Job: a seat for the front half of a lift-off hatch in a drone's roof, 120 a year. x counts aft from the aircraft's nose, y from its centre line. The opening starts at x 162, is 144 mm wide and has 6 mm corners. The hatch is flush and 0.6 mm smaller all round. Another seat takes over at x 360. The roof is a 1 mm formed shell in two halves that meet at y 0. Its inner face rises about 4 mm from x 160 to x 360. Halfway along, it falls from the centre line by 1.5 mm at y 50, 3.7 at y 72 and 5.6 at y 80. A hook on the hatch, 100 mm wide, reaches forward under the seat from x 170 to x 165. Its top is 2.3 mm below the shell's inner face, and it pulls up with 20 N in flight. Batteries are lifted out through the opening, so keep it wide.

The seat has to follow a roof curved both ways, so I sinter it in PA12 rather than bend a strip to it.

It is a U-shaped ledge, 16 mm wide and 1.6 thick. Half the width is glued under the shell's rim, and half reaches inward to carry the hatch. That leaves 128 mm between the sides for the batteries. The front crosspiece runs over the joint at y 0 and ties the two shell halves together there.

The thickness comes from the hook. With 0.18 mm of glue above, 1.6 mm leaves about half a millimetre before the hook touches. If the 20 N bears at the ledge's inner edge, 8 mm from the rim and over 100 mm of width, the stress is 20 x 8 / (100 x 1.6² / 6) = 3.8 MPa. The piece stops 0.1 mm short of x 360, to leave room for glue.

The model, in CadQuery:

```python
"""Fore sill. The front part of the ledge that a hatch lies on. The hatch's magnets all lie aft of x 360, so this piece gets no cups."""

import math
import cadquery as cq

BOND = 0.1  # bond line between cut faces
SKIN_BOND = 0.18  # under a formed skin, whose inner face is not exact
POD_WALL = 1
POD_ROWS = [  # x, belly, back, half width, fullness
    (0, 68, 157, 44, 2.4), (45, 53, 172, 61, 2.9), (70, 43, 183, 75, 3.4), (120, 26, 199, 96, 4.4), (170, 16, 207, 106, 5.2), (240, 13, 208, 108, 5.6),
    (400, 12, 211, 108, 6), (600, 12, 217, 108, 6), (800, 12, 222, 108, 6), (1010, 12, 224, 108, 6), (1080, 20, 222, 102, 6), (1130, 44, 209, 87, 6),
    (1174, 76, 192, 67, 6.5)]
POD_NOSE = 22
FRONT_HATCH = (162, 594, 72)  # from x, to x, half width
HATCH_CORNER = 6
SILL, SILL_THICK, SILL_SPLIT = 8, 1.6, 360


def hoop(x, y0, y1, z0, z1, n, mid, slope, steps):
    """The outline across X at x: y0 to y1 wide at height mid, z0 to z1 high, of fullness n. Both halves lean in from mid by slope, the draft."""
    y, half, edges = (y0 + y1) / 2, (y1 - y0) / 2, []
    for high in (z1 - mid, z0 - mid):
        lean = min(slope * abs(high), 0.6 * half)
        turns = [k * math.pi / 400 for k in range(401)]
        rise = [abs(math.sin(t)) ** (2 / n) if 0 < k < 400 else 0 for k, t in enumerate(turns)]
        fine = [(x, y + (half - lean * r) * math.copysign(abs(math.cos(t)) ** (2 / n), math.cos(t)), mid + high * r) for t, r in zip(turns, rise)]
        run = [0]
        for a, b in zip(fine, fine[1:]):
            run.append(run[-1] + math.dist(a, b))
        spots = [(sum(r <= s for r in run) - 1, s) for s in (run[-1] * k / steps for k in range(1, steps))]
        inner = [cq.Vector(fine[i]) + (cq.Vector(fine[i + 1]) - cq.Vector(fine[i])) * ((s - run[i]) / (run[i + 1] - run[i])) for i, s in spots]
        ways = [cq.Vector(0, -lean, way * high).normalized() * (run[-1] / steps) for way in (1, -1)]
        edges.append(cq.Edge.makeSpline([cq.Vector(fine[0]), *inner, cq.Vector(fine[-1])], tangents=ways, parameters=list(range(steps + 1)), scale=False))
    return cq.Wire.assembleEdges(edges)


def domed(row, depth):
    """Rows that close an end over depth."""
    x, y0, y1, z0, z1, n, mid = row
    y = (y0 + y1) / 2
    return [(x + depth * (1 - math.sqrt(1 - (0.9 * f) ** 2)) / (1 - math.sqrt(0.19)), y + (y0 - y) * f, y + (y1 - y) * f, mid + (z0 - mid) * f, mid + (z1 - mid) * f, n, mid)
            for f in (0.12, 0.25, 0.4, 0.55, 0.7, 0.85, 1)]


def even(rows, count):
    """Rows on curves that pass through the given ones and never overshoot them, closer together where the outline changes fast."""
    steps = [math.hypot(b[0] - a[0], max(abs(v - u) for u, v in zip(a[1:5], b[1:5]))) for a, b in zip(rows, rows[1:])]
    rates = [[(v - u) / h for u, v in zip(a, b)] for a, b, h in zip(rows, rows[1:], steps)]
    slopes = [rates[0], *([2 * p * q / (p + q) if p * q > 0 else 0 for p, q in zip(a, b)] for a, b in zip(rates, rates[1:])), rates[-1]]
    out = []
    for i in range(count):
        s, k = sum(steps) * (0.1 * i / (count - 1) + 0.45 * (1 - math.cos(math.pi * i / (count - 1)))), 0
        while k < len(steps) - 1 and s > steps[k]:
            s, k = s - steps[k], k + 1
        t, h = s / steps[k], steps[k]
        out.append([(1 + 2 * t) * (1 - t) ** 2 * a + t * (1 - t) ** 2 * h * p + t * t * (3 - 2 * t) * b + t * t * (t - 1) * h * q
                    for a, b, p, q in zip(rows[k], rows[k + 1], slopes[k], slopes[k + 1])])
    return out


def body(rows, wall, start, past=0, count=40, steps=12):
    """A smooth solid along X through rows (x, y0, y1, z0, z1, n, mid), wall inside them. start closes the first end with a dome so deep; the open one runs on by past."""
    def slope(k, i):
        a, b = rows[max(k - 1, 0)], rows[min(k + 1, len(rows) - 1)]
        return (b[i] - a[i]) / (b[0] - a[0])

    inset = [(r[0], *(r[i] + wall * math.hypot(1, slope(k, i)) * (1 if i % 2 else -1) for i in range(1, 5)), *r[5:]) for k, r in enumerate(rows)]
    first, *middle, rim = inset
    rim = (rim[0] + past, *(rim[i] + past * slope(len(rows) - 1, i) for i in range(1, 5)), *rim[5:])
    laid = even([*domed((first[0] + wall, *first[1:]), start - wall), *middle, rim], count)
    near = [(laid[max(k - 1, 0)], laid[min(k + 1, count - 1)]) for k in range(count)]
    steep = [min(math.hypot(1, max(abs(b[1] - a[1]), abs(b[2] - a[2])) / (b[0] - a[0])), 4) for a, b in near]
    return cq.Solid.makeLoft([hoop(*r, math.tan(math.radians(1.5)) * s, steps) for r, s in zip(laid, steep)])


def pod_body(wall):
    """The pod, wall inside the outer skin. It parts in the vertical plane, so it is laid on its side and then turned upright."""
    rows = [(x, low, high, -half, half, n, 0) for x, low, high, half, n in POD_ROWS]
    lying = body(rows, wall, start=POD_NOSE, past=8 + wall, steps=24)
    return cq.Workplane(obj=lying).rotate((0, 0, 0), (1, 0, 0), 90)


def hatch_prism(hatch, x1, z0, z1, grow, corner):
    """The front of a hatch's outline, grown by that much and cut off square at x1."""
    x0, half = hatch[0] - grow, hatch[2] + grow
    return (
        cq.Workplane("XY", origin=(x0, 0, z0))
        .box(x1 - x0, 2 * half, z1 - z0, centered=(False, True, False))
        .edges("|Z and <X")
        .fillet(corner)
    )


x1 = SILL_SPLIT

room = pod_body(POD_WALL + SKIN_BOND)
sill = (
    hatch_prism(FRONT_HATCH, x1 - BOND, 170, 300, SILL, HATCH_CORNER + SILL)
    .cut(hatch_prism(FRONT_HATCH, x1 + 10, 160, 310, -SILL, max(HATCH_CORNER - SILL, 4)))
    .intersect(room)
    .cut(room.translate((0, 0, -SILL_THICK)))
)

result = sill
```
